One shaft raises and lowers two disc arms and a nozzle arm on a paint-marking unit, 1,000 units a year. Along its axis, from the outer wall's outside face, a plain bush of 12 mm bore ends at 6 mm and a plastic bearing of 12.1 mm bore spans 187 to 206 mm. The outer disc arm, 5 mm thick, must be located against a shoulder at 13.5 mm, and the lifting lever, 3 mm thick, against one at 183.5 mm; both have 12.3 mm bores and are backed by clamped hubs. Between them two plastic hubs slide by hand to set the line's width, and all the arms must keep the same angle wherever they stand. The sliding hubs have necks of only 20 mm outside diameter. The lever brings in 7.2 N m, and a sideways shove on a disc bends the shaft with 22 N m, amid water and wet paint.

Arms that slide and still keep one angle call for a shaft that isn't round. A key would need a long keyway and would work loose in plastic hubs. Hexagon bar drives them on six flats and is bought ready to size.

I use 14 mm across flats in 303 stainless, which resists the paint and turns cleanly. Its corners measure 16.2 mm, which leaves nearly 2 mm of wall in a 20 mm neck. The shove's 22 N m gives 77 MPa, and the lever's 7.2 N m less than 14 MPa in shear.

The bar is sawn, and a journal of 11.95 mm is turned on each end, 13 and 20 mm long. The hexagon left between them is 170 mm long, and its two ends are the shoulders for outer arm and lever. Their corners are chamfered about 1 mm, so the hubs start easily.

The model, in build123d:

```python
"""Lift shaft. z runs along it from the outer wall toward the lever; the wall's outside face lies at z = -504."""

import math
from build123d import *

def sin(angle):
    return math.sin(math.radians(angle))


def cos(angle):
    return math.cos(math.radians(angle))


Z = Vector(0, 0, 1)
THICK = 5
EDGE = 0.5
SPRAY_IN = -302
SPRAY_OUT = -504
DISC_T = 1.5
DISC_Y = -510.5
LINE_W = 110
LINE_RANGE = (50, 150)
ARM_GAP = 5
HEX = 14
JOURNAL_D = 12
THRUST_T = 2
END_PLAY = 0.5
BOSS_T = 10
HEX_LEAD = 1.5
SLIDER_T = 17
INNER_DISC_Y = DISC_Y + 2 * DISC_T + LINE_W
INNER_ARM_Y = INNER_DISC_Y + ARM_GAP
OUTER_BOSS_Y = SPRAY_OUT + THICK + 1 + END_PLAY + THRUST_T + THICK  # wall, flange of the bush, play, washer, outer arm
LEVER_Y = INNER_ARM_Y + THICK + SLIDER_T + LINE_RANGE[1] - LINE_W + BOSS_T
HEX_Y = (OUTER_BOSS_Y, LEVER_Y)  # the outer arm and the lever lie against the hexagon's shoulders


def ring(pcd, count, start=0):
    return [Pos(pcd / 2 * cos(start + 360 * k / count), pcd / 2 * sin(start + 360 * k / count)) for k in range(count)]


def outline(*corners):
    """A flat face through its corners. A corner is a point, or (point, radius)."""
    rounded = [c if len(tuple(c)) == 2 and not isinstance(tuple(c)[0], (int, float)) else (c, 0) for c in corners]
    face = Face(Wire.make_polygon([Vector(point) for point, _ in rounded]))
    for point, radius in rounded:
        if radius:
            face = face.fillet_2d(radius, [face.vertices().sort_by_distance(Vector(point))[0]])
    return face


def revolved(*corners, mode=Mode.ADD):
    """Revolves a half section about z. A corner is (diameter, z), or (diameter, z, chamfer)."""
    points, section = [Vector(d / 2, 0, z) for d, z, *_ in corners], []
    for k, (point, (_, _, *chamfered)) in enumerate(zip(points, corners)):
        beside = (points[k - 1], points[(k + 1) % len(points)])
        section += [point + (other - point).normalized() * chamfered[0] for other in beside] if chamfered else [point]
    revolve(outline(*section), Axis.Z, mode=mode)


def hexagon(across_flats, low, high, mode=Mode.ADD):
    corners = [spot.position + Z * low for spot in ring(across_flats / cos(30), 6)]
    extrude(outline(*corners), high - low, dir=Z, mode=mode)


(low, high), corners = HEX_Y, HEX + 2 * HEX_LEAD
with BuildPart() as shaft:
    hexagon(HEX, low, high)
    revolved((0, low), (corners, low, HEX_LEAD), (corners, high, HEX_LEAD), (0, high), mode=Mode.INTERSECT)
    for start, end in ((low, SPRAY_OUT + END_PLAY), (high, SPRAY_IN + 1.5)):
        revolved((0, start), (JOURNAL_D - 0.05, start), (JOURNAL_D - 0.05, end, EDGE), (0, end))

result = shaft.part
```
